The battery of our patrol robot hangs through an opening in the floor and has to come out downward at the depot. Design what holds it from below.

Datum: the floor's underside, on the pack's centre; x across, y rearward.
- Pack: 232 (x) × 116 (y) × 122 mm, edges rounded to 4 mm, 5.5 kg, underside 30 mm below the datum. A padded strap above presses on it.
- Floor: opening 235 × 119; M5 threads at (±130, ±32). Two nuts, 8 mm across and 2 high, stick out below at (±131, 0).
- Castor wheels swing past 40 mm below the datum.
- The drive motors end at y −63.
- Screw heads, 10.5 mm across, stick out below the floor at (±128, −58) and (±128, 47). The castors' crossbar begins at y 65.

Driving off a sill gives 5 g, so 270 N downward. The pack must not slide either way. Hands will reach under here. 150 a year.

The pack needs a floor, four low sides and something to hang by. One 2 mm sheet of 5052, laser-cut and bent, gives all of it, and the alloy bends without cracking.

The inside is 234 × 118 mm, 1 mm clear of the pack on each side. The tray reaches 32 mm below the floor, 8 mm above the castors' path, and its front side stands at y −61, just behind the motors.

The two ends rise as 80 mm wide legs and turn out into flanges under the floor, with four 5.5 mm holes. The long sides are plain lips, 220 mm long. Because the corners are left open, the bends don't meet. Two 10 mm holes clear the nuts.

Each leg carries 135 N about 12 mm from its screws: 1620 N·mm over the 39 mm³ that the holes leave there is 41 MPa, and 5052-H32 bears at least 160. The edges are tumbled for the hands.

The part in FreeCAD (millimetres):

```python
"""Battery tray. Hangs under the robot's floor by its flanges. x and y start at the pack's centre, but z at the ground: the floor's underside lies at z = 165."""

import FreeCAD as App
import Part
from FreeCAD import Vector

SIDES = (-1, 1)
CLEAR = {3: 3.4, 4: 4.5, 5: 5.5, 6: 6.6, 8: 9}


def mirrored(xs, ys):
    """A point at each x and y, left and right."""
    return [(side * x, y) for side in SIDES for x in xs for y in ys]


AXLE_Z = 120  # wheel axis above the ground
FLOOR_Z = AXLE_Z + 45
SHEET_T = 2  # trays and brackets
BATTERY, BATTERY_Y, BATTERY_Z = (232, 116, 122), 223, 135  # hangs through the floor, and drops out on its tray with four screws
BATTERY_PLAY, BATTERY_LIP, BATTERY_FLANGE = 1, (110, FLOOR_Z - 1), (140, 40)  # half length and top of the lips; reach and half width of the flanges
BATTERY_BOLTS = mirrored((130,), (BATTERY_Y - 32, BATTERY_Y + 32))
STRAP_BOLTS, STRAP_NUT_HOLE = mirrored((131,), (BATTERY_Y,)), 10


def bore(d, depth, place):
    """A plain hole of a given depth below `place`."""
    return Part.makeCylinder(d / 2, depth, place - Vector(0, 0, depth))


def folded(normal, points, thickness, start, end):
    """Sheet bent square along the middle line `points`, with an inside radius of one thickness, run along `normal`."""
    radius = 1.5 * thickness
    edges = []
    for path in (points, points[::-1]):  # out along one face of the sheet, back along the other
        at = path[0] + (path[1] - path[0]).cross(normal).normalize() * (thickness / 2)
        for before, corner, after in zip(path, path[1:], path[2:]):
            back = (before - corner).normalize()
            on = (after - corner).normalize()
            centre = corner + (back + on) * radius
            r = radius + thickness / 2 * normal.dot(on.cross(back))  # smaller on the inside of the bend
            first, last = centre - on * r, centre - back * r
            middle = centre - (back + on).normalize() * r
            edges.append(Part.LineSegment(at, first).toShape())
            edges.append(Part.Arc(first, middle, last).toShape())
            at = last
        across = (path[-1] - path[-2]).cross(normal).normalize() * (thickness / 2)
        edges.append(Part.LineSegment(at, path[-1] + across).toShape())
        edges.append(Part.LineSegment(path[-1] + across, path[-1] - across).toShape())
    face = Part.Face(Part.Wire(edges))
    face.translate(normal * start)
    return face.extrude(normal * (end - start))


low, high, (reach, half) = BATTERY_Z - SHEET_T / 2, FLOOR_Z - SHEET_T / 2, BATTERY_FLANGE
leg, lip = (size / 2 + BATTERY_PLAY + SHEET_T / 2 for size in BATTERY[:2])

lips = folded(
    Vector(1, 0, 0),
    [Vector(0, y, z) for y, z in [(-lip, BATTERY_LIP[1]), (-lip, low), (lip, low), (lip, BATTERY_LIP[1])]],
    SHEET_T, -BATTERY_LIP[0], BATTERY_LIP[0],
)
# section across the robot, run along +y
hanger = folded(
    Vector(0, 1, 0),
    [Vector(x, 0, z) for x, z in [(-reach, high), (-leg, high), (-leg, low), (leg, low), (leg, high), (reach, high)]],
    SHEET_T, -half, half,
)
tray = lips.fuse(hanger).removeSplitter()
for d, points in ((CLEAR[5], BATTERY_BOLTS), (STRAP_NUT_HOLE, STRAP_BOLTS)):
    for x, y in points:
        tray = tray.cut(bore(d, SHEET_T, Vector(x, y - BATTERY_Y, FLOOR_Z)))

result = tray
Part.show(result)
```
